Please design the airframe of a palm-sized quadcopter. It carries four motors and all the wiring, at 200,000 a year. Datum: craft centre, x aft, y right, mm.

- Motor holders at (±17.7, ±17.7): each needs a 6.5 hole with a 1.1 round keyway centred on the hole's edge, on the side away from the centre in x.
- Two shells shut it in along their rim: x -15 to 16.6, half-width 9.7 at x = -2.
- Canopy pins, 1.1 diameter: (-4.6, ±6.7).
- Canopy hooks, 2.4 wide and 1 thick, pass down inside the rim at (-13.2, 0) and (10.5, ±5.4). Four canopy teeth reach down beside the tail: two at x 15.3 to 16.2, y ±(1.75 to 2.45), and two at x 14.75 to 15.65, y ±(3.55 to 4.25).
- Slide switch under (1, 8.1), 8.3 long in x over its lugs; 0.75 pegs 3 apart in x.
- Charging socket tails, 0.35: (11.85, ±0.625). Its plug enters from behind at x = 16.3, below the airframe, and needs guiding.
- Cell leads, 0.7: (8.8, ±3.2). Aerial, 0.6: (-11.2, 0).

Each motor lifts 60 mN and draws 0.5 A, or 1 A stalled. Falls are frequent. Keep the downwash clear.

Structure and wiring in one piece means a circuit board: FR4, 1 mm thick, etched and then routed to shape.

Each motor pad joins the deck by two struts, 1.4 to 1.6 mm wide. Open arms let the downwash through, and two spread struts hold the motor against twist. If one strut carried all the thrust over the 19 mm to the shell's rim, it would see 0.06 × 19 / (1.4 × 1² / 6) = 5 MPa. Crashes are the real load, and a hard hit on a corner may crack a strut.

On the right, the openings stop at x = -3.6 and 6.35, which leaves a shelf for the switch's lugs. At the tail a tab 2.9 mm wide runs out to x = 20.5, over the plug, to guide and shield it.

The recess in the nose, the rear openings and the slots beside the tab let the canopy's hooks and teeth through. A routed edge may stray by 0.1 mm, and corners at (14.4, ±4.2) would clear the outer teeth by only 0.04 mm. The corners at the struts' roots therefore lie at (14.4, ±4.4), which gives 0.17 mm and leaves the struts 1.4 mm wide there.

Holes have clearance for what enters them: 1.4 for the pins, 0.9 for the pegs and cell leads, 0.5 for the socket's tails. Corners are rounded for the router.

The model, in CadQuery:

```python
"""Frame board."""

import math
import cadquery as cq

DIAGONAL = 50
ARM = DIAGONAL / 2 * math.cos(math.radians(45))
ROTORS = {  # place, turning sense from above (1 is anticlockwise), blade angle at rest
    "front left": ((-ARM, -ARM), -1, -32),
    "front right": ((-ARM, ARM), 1, 47),
    "rear right": ((ARM, ARM), -1, -53),
    "rear left": ((ARM, -ARM), 1, 52),
}
BOARD_T = 1
TAB_END, TAB_W = 20.5, 2.9
BOARD_EDGE = [
    (-12.2, 1.6, 0.5), (-13.4, 2.4, 0.5), (-12.6, 5.3, 1), (-10.7, 6.9, 0.5), (-10.1, 8.0, 0.5),  # nose of the deck
    (-14.2, 12.1, 1), (-16.0, 12.8, 2), (-22.4, 12.8, 3.5), (-22.4, 19.5, 0.5), (-20.2, 21.7, 0.5), (-11.2, 21.7, 0.5),  # front pad
    (-0.4, 9.6, 1.5), (3.5, 9.6, 1.5),  # waist
    (15.9, 22.0, 0.5), (20.6, 22.0, 0.5), (22.5, 20.1, 0.5), (22.5, 14.9, 0.5), (19.1, 11.8, 1), (17.1, 5.0, 1),  # rear pad and knee
    (14.4, 4.4, 0.5), (15.0, TAB_W / 2, 0.5), (TAB_END, TAB_W / 2, 0.4),  # tail, and the tab over the charging socket
]
FRONT_WINDOW = [(-7.9, 7.8, 0.5), (-13.5, 13.4, 1.5), (-13.5, 19.2, 1), (-12.0, 20.4, 0.8), (-1.2, 8.4, 0.5)]
REAR_WINDOW = [(3.9, 7.9, 0.5), (11.6, 15.6, 0.9), (13.2, 14.5, 2), (14.6, 13.0, 2), (17.5, 12.0, 0.8), (15.9, 6.2, 0.8), (12.4, 5.3, 0.5), (11.8, 3.5, 0.5), (8.5, 5.1, 0.5), (8.2, 6.7, 0.5)]
SHELF_WINDOWS = [[*FRONT_WINDOW[:-1], (-3.6, 11.07, 0.5), (-3.6, 8.2, 0.5)], [(6.35, 7.2, 0.5), (6.35, 10.35, 0.5), *REAR_WINDOW[1:]]]
SEAT_D, KEYWAY_D = 6.5, 1.1  # the keyway takes the key on the motor holder
PIN_AT = [(-4.6, 6.7), (-4.6, -6.7)]
PIN_HOLE = 1.4
CELL_HOLES, CELL_HOLE_D = {"plus": (8.8, -3.2), "minus": (8.8, 3.2)}, 0.9
SWITCH_AT = (1, 8.1)
PEG_PITCH = 3
PEG_HOLE = 0.9
SOCKET_MOUTH = 16.3
SOCKET_PIN_X = -4.45
SOCKET_PITCH = 1.25
SOCKET_HOLE = 0.5
AERIAL_AT = (-11.2, 0)
AERIAL_HOLE = 0.65


def mirrored(half):
    return [(x, -y, *rest) for x, y, *rest in reversed(half)]


def rounded_outline(corners):
    """A polygon of (x, y, radius) corners."""
    points = [cq.Vector(x, y) for x, y, _ in corners]
    outline = cq.Workplane("XY")
    for k, (_, _, r) in enumerate(corners):
        back, on = ((points[(k + step) % len(points)] - points[k]).normalized() for step in (-1, 1))
        half = math.acos(back.dot(on)) / 2
        start = points[k] + back * (r / math.tan(half))
        middle = points[k] + (back + on).normalized() * (r / math.sin(half) - r)
        end = points[k] + on * (r / math.tan(half))
        outline = outline.lineTo(start.x, start.y) if k else outline.moveTo(start.x, start.y)
        outline = outline.threePointArc((middle.x, middle.y), (end.x, end.y))
    return outline.close()


# Deck, eight struts, four pads and the tab, as routed.
board = rounded_outline(BOARD_EDGE + mirrored(BOARD_EDGE)).extrude(BOARD_T)
for window in (*SHELF_WINDOWS, mirrored(FRONT_WINDOW), mirrored(REAR_WINDOW)):
    board = board.cut(rounded_outline(window).extrude(BOARD_T))

seats = [at for at, _, _ in ROTORS.values()]
keyways = [(x + math.copysign(SEAT_D / 2, x), y) for x, y in seats]
pegs = [(SWITCH_AT[0] + side * PEG_PITCH / 2, SWITCH_AT[1]) for side in (-1, 1)]
tails = [(SOCKET_MOUTH + SOCKET_PIN_X, side * SOCKET_PITCH / 2) for side in (-1, 1)]
for places, d in (
    (seats, SEAT_D),
    (keyways, KEYWAY_D),
    (PIN_AT, PIN_HOLE),
    (list(CELL_HOLES.values()), CELL_HOLE_D),
    ([AERIAL_AT], AERIAL_HOLE),
    (pegs, PEG_HOLE),
    (tails, SOCKET_HOLE),
):
    board = board.cut(cq.Workplane("XY").pushPoints(places).circle(d / 2).extrude(BOARD_T))

result = board
```
